A sheet-steel oil reservoir stands in a round recess of an iron base, and this part makes the joint between them oil-tight.

- Recess: 110.6 mm across, with a flat turned floor.
- Reservoir rim: turned flat, 110 mm outside and 106 mm inside, pressed down with 10 kN for the life of the product.
- An oil inlet in the recess floor must stay open. Keep outside a circle of 101 mm.
- Hydraulic oil at no pressure inside; rain and road salt outside.
- The rim can sit up to 0.3 mm off centre and must still be supported across its inner edge.
- Yearly need: 20,000.

The rim has 679 mm² of face, so 10 kN presses the joint with 15 MPa, all the time. Soft rubber would squeeze out from under a 2 mm edge. I use a flat ring of PA6, which stands the oil and gives enough to follow two turned faces.

It is 110.3 mm outside, so it drops into the recess with 0.3 mm of play and centres itself. That holds for a dry ring, fresh from the mould. In room air PA6 takes up about 3% of water and grows about 0.7%, here 0.8 mm, and the ring would then jam or buckle in the recess. So the rings must stay in sealed bags until they are fitted; after that the rim holds them flat. The inside is 104.3 mm. That reaches 0.85 mm inward of the rim, enough to support its inner edge when both parts sit off centre, and it stays clear of the 101 mm circle. The ring is 1.5 mm thick with a plain rectangular section, so it can go in either way up. Injection moulding makes it without the waste of cutting large rings from sheet.

The model, in CadQuery:

```python
"""Lower packing."""

import cadquery as cq

SEAT_D = 110.6
PACKING_T, PACKING_W, PACKING_PLAY = 1.5, 3, 0.3  # hard nylon: the reservoir's rim presses on it with 10 kN

inner = SEAT_D - PACKING_PLAY - 2 * PACKING_W
outer = SEAT_D - PACKING_PLAY
height = PACKING_T

result = cq.Workplane("XY").circle(outer / 2).circle(inner / 2).extrude(height)
```
